Operators push flat leather, wood or plastic parts into a corner stop on a glue robot's table, so that each part lies in the same place. This is the stop for a corner whose sides run left and away from the operator. The table is 10 mm thick, with M4 through-threads on a grid of 90 mm across and 92 mm front to back. The stop must be movable over that grid by hand tools. A 10 kg part on the accelerating table pushes with up to 44 N. Glue at 195 °C may drip on it, and it must not mark the work. The need is 400 a year.

The stop must be rigid, kind to the work and unharmed by a glue drip. Phenolic laminate is a thermoset, so a drip doesn't melt it, and it is softer than metal against a finished edge. It is milled from 12 mm plate.

An L of 110 x 112 mm spans one grid step each way. Its two M4 screws sit near the ends of the legs, 90 mm and 92 mm from the corner hole, so the stop can't swing. The screw heads lie in counterbores 5 mm deep, which leaves 7 mm of laminate under them.

The legs are 56 and 30 mm wide. Their inner edges give the work 78 mm and 54 mm to bear on. A 4.5 mm relief at the inner corner lets a square part seat on both edges.

CAD program (CadQuery, mm):

```python
"""Right locator."""

import cadquery as cq

CLEAR = {3: 3.4, 4: 4.5, 5: 5.5, 6: 6.6, 8: 9.0}
COUNTERBORE = {3: 6.5, 4: 8.0, 5: 10.0}
GRID_X, GRID_Y = 90, 92
LOCATOR_MARGIN, LOCATOR_WIDE, LOCATOR_NARROW, LOCATOR_T = 10, 56, 30, 12
LOCATOR_RELIEF = 4.5  # frees the inner corner for square work


def locator_screws(hand):
    return [(hand * GRID_X, 0), (0, GRID_Y)]


def locator_outline(hand):
    """An L whose corner lies over a hole of the table's grid."""
    m = LOCATOR_MARGIN
    points = [(-m, -m), (GRID_X + m, -m), (GRID_X + m, LOCATOR_WIDE - m), (LOCATOR_NARROW - m, LOCATOR_WIDE - m), (LOCATOR_NARROW - m, GRID_Y + m), (-m, GRID_Y + m)]
    return [(hand * x, y) for x, y in points]


def locator(hand):
    return (
        cq.Workplane("XY")
        .polyline(locator_outline(hand))
        .close()
        .extrude(LOCATOR_T)
        .faces(">Z")
        .workplane(origin=(0, 0, 0))
        .pushPoints(locator_screws(hand))
        .cboreHole(CLEAR[4], COUNTERBORE[4], 5)
        .faces(">Z")
        .workplane(origin=(0, 0, 0))
        .pushPoints([locator_outline(hand)[3]])
        .hole(LOCATOR_RELIEF)
    )


result = locator(-1)
```
